In a cabinet cooled by a suction fan, air must enter the condenser's face and not slip past its edges, nor may warm air from behind the fan come back round them; 2,000 of these seals are needed a year. Taking the cabinet's middle, the floor and the condenser's front plane as datum, the fins span 103 mm to each side and heights of 23.4 to 277.4 mm, framed by 1.2 mm sheet edges that lie 1 mm outside them at the sides and 0.3 mm above and below. The cabinet's walls stand 140.9 mm to each side, lined up to a height of 18.5 mm by the floor's 1.5 mm rims, a shelf lies 286.5 mm up, and a front flange, 28.5 mm high with a 1.5 mm inside bend, stands 8.5 mm ahead of the plane; two 9.5 mm clip barrels, 129 mm to each side and 53.5 mm up, reach to 2.6 mm from the plane, in dusty room air.

Sheet-metal edges and walls never meet exactly, so the seal has to give. I die-cut it from 9 mm foam as a single frame, with no corner joints to leak.

The foam is 0.5 mm thicker than the 8.5 mm between the front flange and the condenser, so it is held there by its own squeeze. It is also 0.3 mm oversize at each side wall and under the shelf, and 1.8 mm at each of the floor's rims, where it gives. Its lower edge stays 1.5 mm above the floor, clear of the flange's bend; the flange behind which it sits closes that gap.

The flange reaches only 28.5 mm up, though. Above it nothing presses the foam on the condenser, and the fan's pressure behind can lift it off the frame and let warm air back to the face. So I also glue the foam to the frame's side and top edges with contact adhesive, a 1 mm bead on the edges and a thin coat on the foam where it meets them. At the sides both start 30 mm up, just above the flange, so that the lower strip still slides in. Once dry, the two grip at first touch and can't be slid, so the lower strip goes in behind the flange with the rest leaned forward, and the sides and top are pressed on last.

The opening is 204 x 250 mm. It laps the fins by 1 mm at the sides and 2 mm above and below, which covers the slits between fins and frame. The frame's narrowest side, at the top, is 11 mm wide. Two 9 mm holes stretch over the 9.5 mm clip barrels, so no air passes there either.

CAD program (build123d, mm):

```python
"""Coil seal. A foam frame round the coil's face, so that the fan draws room air only; x counts from the cabinet's middle, y upward from 21.5 mm below its floor, z forward from the condenser."""

import math
from build123d import *

SHEET = 1.21
THICK = 1.52
DECK_W = 287
FOOT_H = 20
COAT_PLAY = 0.15
SIDE_X = DECK_W / 2 - SHEET - COAT_PLAY
INNER_W = 2 * (SIDE_X - SHEET)
SHELF_Z = 308
FLOOR_Z = FOOT_H + THICK
STUD_X = 129
STUD_ZS = (75, 475)
CLIP_HOLE = 9.5
HAIRPINS = 8
TUBE_PITCH = 31.75
FIRST_TUBE = (27, 291)
COIL_X = 104
ROW_PITCH = TUBE_PITCH * math.cos(math.radians(30))
SEAL_T = 9
TUBES = [(FIRST_TUBE[0] + k % 2 * ROW_PITCH, FIRST_TUBE[1] - k * TUBE_PITCH / 2) for k in range(2 * HAIRPINS + 1)]
FIN, FIN_AT = (2 * ROW_PITCH, HAIRPINS * TUBE_PITCH), [(a + b) / 2 for a, b in zip(TUBES[0], TUBES[-2])]
BOTH, CUT = (-1, 1), Mode.SUBTRACT
FROM_X_AXIS = (Align.CENTER, Align.MIN)


def holes(places, d, reach=5):
    with Locations(*places):
        Cylinder(d / 2, 2 * reach, mode=CUT)


with BuildPart() as seal:
    with BuildSketch():
        with Locations((0, FLOOR_Z + THICK)):
            RectangleRounded(INNER_W + 0.6, SHELF_Z + 0.3 - FLOOR_Z - THICK, 2, align=FROM_X_AXIS)
        with Locations((0, FIN_AT[1])):
            RectangleRounded(2 * COIL_X - 4, FIN[1] - 4, 2, mode=CUT)
    extrude(amount=SEAL_T)  # above the front flange, the face on z = 0 is glued to the side and top edges of the condenser's frame
    holes([(s * STUD_X, STUD_ZS[0]) for s in BOTH], CLIP_HOLE - 0.5, SEAL_T)

result = seal.part
```
